Design the projectile for a children's air launcher, 20,000 a year. It is pushed by hand into a smooth barrel, 15 mm in bore and 76 mm deep. A ring 0.3 mm high stands inside the bore, from 2 to 3.3 mm behind the mouth. Round the mouth is a flat flange at least 19.5 mm across.

Air comes in from the rear. The rocket must hold until about 0.35 bar and then pop out, driven by the air stored behind it. Leave that air as much room as you can.

Safety sets the rest: 2 g and 0.08 J at most, a soft round nose, and a length that won't go into the small-parts cylinder of ISO 8124-1, whose inside diagonal is 65 mm.

Soft, light and airtight points to closed-cell EVA foam, expanded in a shut mould. At 0.12 g/cm³ the 6 cm³ rocket weighs 0.7 g.

An 18 mm flat shoulder stops it on the flange. Right behind it a band, 15.8 mm across and 2 mm long, is squeezed by the plain bore ahead of the ring. It should hold about 6 N, which is 0.035 MPa on the 177 mm² bore; the grip needs a test. The plug behind is 14.2 mm across, clears the 14.4 mm ring, and acts as the piston after release.

The length has to come from somewhere without filling the barrel, so the tail is only 8 mm thick. The rocket is 71 mm long, yet about 9 of the barrel's 13.4 ml stay free for air. The mould parts at the shoulder's rim, clear of the band, and the tail tapers by 1 degree to release.

The model, in FreeCAD:

```python
"""Rocket. A round nose that flares to a flat shoulder; behind it the sealing band, the plug and a thin tail."""

import FreeCAD as App
import Part
from FreeCAD import Vector
from math import acos, atan2, cos, hypot, pi, radians, sin, tan

NOSE_R, NOSE_OUT = 8, 2.8
SHOULDER_D = 18  # flat, and 1.5 wider a side than the bore: the rocket stops on the barrel's flange
BAND_D, BAND_LENGTH, BAND_LEAD = 15.8, 2, 1.5  # squeezed 0.4 a side by the plain bore ahead of the bead, it seals and holds about 6 N
PLUG_D, PLUG_LENGTH, PLUG_CONE = 14.2, 12, 5  # clears the bead, and is the piston while the stored air expands
TAIL_D, TAIL_LENGTH, TAIL_END, TAIL_DRAFT = 8, 60, 3, 1  # thin, to leave that air its room; at 71 overall the rocket can't enter the small-parts cylinder of ISO 8124-1


def corner_arc(before, corner, after, radius):
    """The arc that rounds the corner between two straight lines."""
    a, b = (before - corner).normalize(), (after - corner).normalize()
    half = a.getAngle(b) / 2
    setback = radius / tan(half)
    middle = corner + (a + b).normalize() * (radius / sin(half) - radius)
    return Part.Arc(corner + a * setback, middle, corner + b * setback)


shoulder, band, plug, tail = SHOULDER_D / 2, BAND_D / 2, PLUG_D / 2, TAIL_D / 2
flare = acos(NOSE_R / hypot(shoulder, NOSE_OUT)) - atan2(NOSE_OUT, shoulder)
lean, lead_end, tail_root = tan(radians(TAIL_DRAFT)), BAND_LENGTH + BAND_LEAD, PLUG_LENGTH + PLUG_CONE

nose_start, nose_middle = [Vector(NOSE_R * cos(a), 0, NOSE_OUT + NOSE_R * sin(a)) for a in (flare, (flare + pi / 2) / 2)]
nose_tip = Vector(0, 0, NOSE_OUT + NOSE_R)
nose = Part.Arc(nose_start, nose_middle, nose_tip)

corners = [
    Vector(0, 0, -TAIL_LENGTH),
    Vector(tail - lean * (TAIL_LENGTH - tail_root), 0, -TAIL_LENGTH),
    Vector(tail, 0, -tail_root),
    Vector(plug - lean * (PLUG_LENGTH - lead_end), 0, -PLUG_LENGTH),
    Vector(plug, 0, -lead_end),
]
end_arc, root_arc, plug_arc = [corner_arc(*corners[i:i + 3], TAIL_END) for i in range(3)]

edges = [nose.toShape()]
edges += Part.makePolygon([nose_tip, corners[0], end_arc.StartPoint]).Edges
edges += [
    end_arc.toShape(),
    Part.LineSegment(end_arc.EndPoint, root_arc.StartPoint).toShape(),
    root_arc.toShape(),
    Part.LineSegment(root_arc.EndPoint, plug_arc.StartPoint).toShape(),
    plug_arc.toShape(),
]
edges += Part.makePolygon([plug_arc.EndPoint, corners[-1], Vector(band, 0, -BAND_LENGTH), Vector(band, 0, 0),
                           Vector(shoulder, 0, 0), nose_start]).Edges
section = Part.Face(Part.Wire(edges))
rocket = section.revolve(Vector(0, 0, 0), Vector(0, 0, 1), 360)

result = rocket
Part.show(result)
```
